- This is the foot of a hand-turned levelling jack. It stands still on the ground while the screw turns in it, and must come up with the screw.
- The screw ends in a steel ball of 17.6 mm diameter, cut flat 8.2 mm below its centre (the datum). A 14 mm neck starts 5.3 mm above the centre, and the 24 mm thread starts 9 mm above it.
- Load: 6 kN downward. The ground is paving; keep the pressure under 2 MPa.
- The ground may slope by 4°.
- A fixed foot of the machine stands 40 mm from the screw's axis.
- The screw runs in a fixed nut of 40 mm diameter above the pad. When the screw is wound right up, the pad's top stops against the nut's underside.
- Wet, gritty surroundings; grease is allowed.
- 80 pieces a year.

Pressure on the paving sets the diameter: at 70 mm, with a 1 mm chamfer, 6,000 N makes 1.7 MPa, and 35 mm of radius clears the neighbouring foot.

The pad is turned from C45, which bears the ball's narrow contact better than mild steel. An 18 mm drill makes the socket in one pass, because its 118° point leaves the cone that the ball turns in. The ball touches it on a ring, and grease stays below.

A groove near the top, 20.9 mm in diameter, takes a round wire ring. The ring opens over the ball (17.6 + 2 × 1.6 = 20.8 mm) and closes above its middle, so the pad lifts with the screw.

The ring carries the pad's weight, but it can't hold the stop against the nut. If the wheel is forced once the pad touches, the ball pulls out through the ring and the pad drops off. A label at the handwheel must say to stop at the first touch.

The pad is 22 mm high, 2 mm below the start of the thread, which leaves room to lean 5°. Outside, it slopes from a 10 mm rim to a 40 mm top.

The model, in build123d:

```python
"""Jack pad. z = 0 is its underside; the ball's centre, the brief's datum, is at z = 15."""

import math
from build123d import *

LEAD_IN = 0.5
JACK_BALL = 17.6
JACK_BALL_Z = 15
JACK_NUT_D = 40
JACK_PAD_D, JACK_PAD_H, JACK_PAD_RIM, JACK_PAD_BORE, JACK_PAD_CONE = 70, 22, 10, 18, 118
PAD_RING_Z, PAD_RING_WIRE = 18.4, 1.6  # DIN 7993 A18, which snaps over the ball
PAD_GROOVE = (20.9, PAD_RING_Z - PAD_RING_WIRE / 2, PAD_RING_Z + 1.2)  # deep enough for the ring to open over the ball


def section(*corners):
    """Half section of a round piece from (radius, z) corners; a third number is that corner's chamfer."""
    points = []
    for k, (r, z, *size) in enumerate(corners):
        here = Vector(r, z)
        points += [here + (Vector(*other[:2]) - here).normalized() * size[0] for other in (corners[k - 1], corners[(k + 1) % len(corners)])] if size else [here]
    with BuildSketch(Plane.XZ) as half:
        Polygon(*points, align=None)
    return half.sketch


def ring(inner, outer, z0, z1):
    return section((inner / 2, z0), (outer / 2, z0), (outer / 2, z1), (inner / 2, z1))


PAD_APEX = JACK_BALL_Z - JACK_BALL / 2 / math.sin(math.radians(JACK_PAD_CONE / 2))
PAD_CONE_TO = PAD_APEX + JACK_PAD_BORE / 2 / math.tan(math.radians(JACK_PAD_CONE / 2))

with BuildPart() as pad:
    revolve(section((0, 0), (JACK_PAD_D / 2, 0, 1), (JACK_PAD_D / 2, JACK_PAD_RIM), (JACK_NUT_D / 2, JACK_PAD_H), (JACK_PAD_BORE / 2, JACK_PAD_H, LEAD_IN),
                    (JACK_PAD_BORE / 2, PAD_CONE_TO), (0, PAD_APEX)), Axis.Z)
    revolve(ring(0, *PAD_GROOVE), Axis.Z, mode=Mode.SUBTRACT)

result = pad.part
```
